- Locks a handwheel before hands go near a blade. The operator pushes a knob toward the cabinet and the pin enters a fixed ring.
- Datum: the wheel's back face. A blind bore, 10 mm wide and 39 mm deep, runs in from it, 70 mm from the wheel's axis and parallel to it.
- The ring starts 1 mm behind the datum and is 5 mm thick, with the cabinet wall right behind it. Twelve 6.5 mm holes lie on the same 70 mm radius.
- The knob's M5 stud comes in radially through a slot that lets its centre move from 23 to 18 mm from the datum. The hand pushes 19 mm off the pin's axis, with about 5 N.
- A rubber ring, 7.5 mm inside and 1.5 mm thick, is to hold the pin in or out.
- Worst load: 35 N on a handle at 56 mm radius, so 35 × 56 / 70 = 28 N across the pin.
- Greased, room air, ethanol nearby. 200 a year.

The push comes 19 mm off the axis, so the pin must not jam, and it has to stay where it is put. I turn it from stainless 303.

The body is 9.92 mm thick in the 10 mm bore and is guided over 33 mm, both in and out. A 5 N push then gives side forces of only 5 × 19 / 33 = 2.9 N at each end of the guide.

The nose is 6 mm thick and 5 mm long. Unlocked, it is level with the wheel's back. After 5 mm of travel it stands 4 mm deep in the ring and still clears the wall by 1 mm. With 28 N acting 3 mm from the shoulder it bends at 28 × 3 / 21.2 mm³ = 4 MPa.

A groove 2 mm wide, 7.5 mm across at its floor, holds the rubber ring. It leaves 1.25 mm for a 1.5 mm section, and that squeeze gives the friction. The M5 cross hole is 23 mm from the tip, which puts the stud at the slot's end when the wheel is free.

CAD program (CadQuery, mm):

```python
"""Lock pin."""

import cadquery as cq

PLAY = 0.04

LOCK_TRAVEL = 5
KNOB_X = 23


def turned(*steps, edge=0.5):
    """Steps of (diameter, length) up from z = 0, chamfered at both ends."""
    side, z = [], 0
    for d, length in steps:
        side += [(d / 2, z), (d / 2, z + length)]
        z += length
    first, last = side[0][0], side[-1][0]
    profile = [(0, 0), (first - edge, 0), (first, edge), *side[1:-1], (last, z - edge), (last - edge, z), (0, z)]
    return cq.Workplane("XZ").polyline(profile).close().revolve(360, (0, 0, 0), (0, 1, 0))


pin = turned((6, LOCK_TRAVEL), (10 - 2 * PLAY, 4), (7.5, 2), (10 - 2 * PLAY, 27))
knob_hole = cq.Workplane("YZ", origin=(-5, 0, KNOB_X)).circle(5 / 2).extrude(10)

result = pin.cut(knob_hole)
```
